Three battery packs ride in the nose of a small uncrewed aeroplane and need a removable floor. It rests on two wooden rails, each 12 mm wide, with centres 56 mm either side of the middle, and starts at the rear face of a 5 mm plywood frame, which may be slotted. Measured aft from that face, one pack of 126 × 46 × 64 mm and 860 g is centred at 65 mm, and two of 104 × 34 × 48 mm and 360 g each are stacked at 113 mm; their long sides lie across the aircraft. Hook-and-loop straps 20 mm wide hold them. The load is 3.8 g in any manoeuvre. The front edge cannot be reached with a screwdriver once the nose is closed, and a camera begins 150 mm aft; its foot, 26 mm below the tray, reaches forward to 139 mm and is lowered in past the tray's end. Twelve a year.

The packs weigh 1.58 kg, so at 3.8 g they press with 59 N. Across a 112 mm span that is a small load for 4 mm birch plywood, which is laser-cut with all its slots in one pass.

The tray is 124 mm wide, to the outer edges of the rails, and 138 mm long. Since the front is out of reach, a 39 mm tongue enters a slot in the frame and holds that end down. Four 3.4 mm holes over the rails, 104 and 128 mm from the frame, take screws at the open end.

Each strap has a pair of 22 × 4 mm slots, close against the long sides of its pack: 47 mm apart for the large pack and 35 mm for the stack. The strap then pulls straight down and stops the pack from sliding fore and aft.

CAD program (build123d, mm):

```python
"""Battery tray. y runs aft from the aircraft's nose: the frame's rear face is at y = 122. The tray's underside is at z = 0."""

from build123d import *

CLEAR = {3: 3.4, 4: 4.5, 5: 5.5, 6: 6.6}  # ISO 273 clearance holes
NOSE_FRAME = (117, 122)
RAIL_X = 56
RAIL_W = 12
TRAY = 4
BATTERY_TRAY_END, BATTERY_TRAY_SCREWS = 260, (226, 250)
TAB = 20
PAYLOAD_PACK, PAYLOAD_PACK_Y = (126, 46, 64), 187
SERVO_PACK, SERVO_PACK_Y = (104, 34, 48), 235
STRAP_W, STRAP_T = 20, 1
SIDES = (1, -1)  # left, right
CUT = Mode.SUBTRACT


def outline(corners, plane=Plane.XY):
    """A polygon whose corners may carry a radius as their third number."""
    area = sum(a[0] * b[1] - a[1] * b[0] for a, b in zip(corners, [*corners[1:], corners[0]]))
    with BuildSketch(plane) as sketch:
        Polygon(*[c[:2] for c in corners][::1 if area > 0 else -1], align=None)
        for corner in corners:
            if len(corner) > 2:
                fillet(sketch.vertices().sort_by_distance((*corner[:2], 0))[0], corner[2])
    return sketch.sketch


def both_sides(half):
    """The corners of one half, and their mirror images."""
    return [*half, *[(-c[0], *c[1:]) for c in reversed(half)]]


def holes(d, x, *ys):
    with Locations(*{(s * x, y) for s in SIDES for y in ys}):
        Circle(d / 2, mode=CUT)


def thickness(station):
    return station[1] - station[0]


def tabs(x, width, station):
    with Locations(*{(s * x, sum(station) / 2) for s in SIDES}):
        Rectangle(width, thickness(station))


def strap_slots(at, across, turned=0):
    with Locations(Location(at, turned)):
        with GridLocations(across + STRAP_T, 0, 2, 1):
            Rectangle(4, STRAP_W + 2, mode=CUT)


half = RAIL_X + RAIL_W / 2
with BuildPart() as tray:
    with BuildSketch():
        add(outline(both_sides([(half, NOSE_FRAME[1], 4), (half, BATTERY_TRAY_END, 4)])))
        tabs(0, 2 * TAB - 1, NOSE_FRAME)
        strap_slots((0, PAYLOAD_PACK_Y), PAYLOAD_PACK[1], 90)
        strap_slots((0, SERVO_PACK_Y), SERVO_PACK[1], 90)
        holes(CLEAR[3], RAIL_X, *BATTERY_TRAY_SCREWS)
    extrude(amount=TRAY)

result = tray.part
```
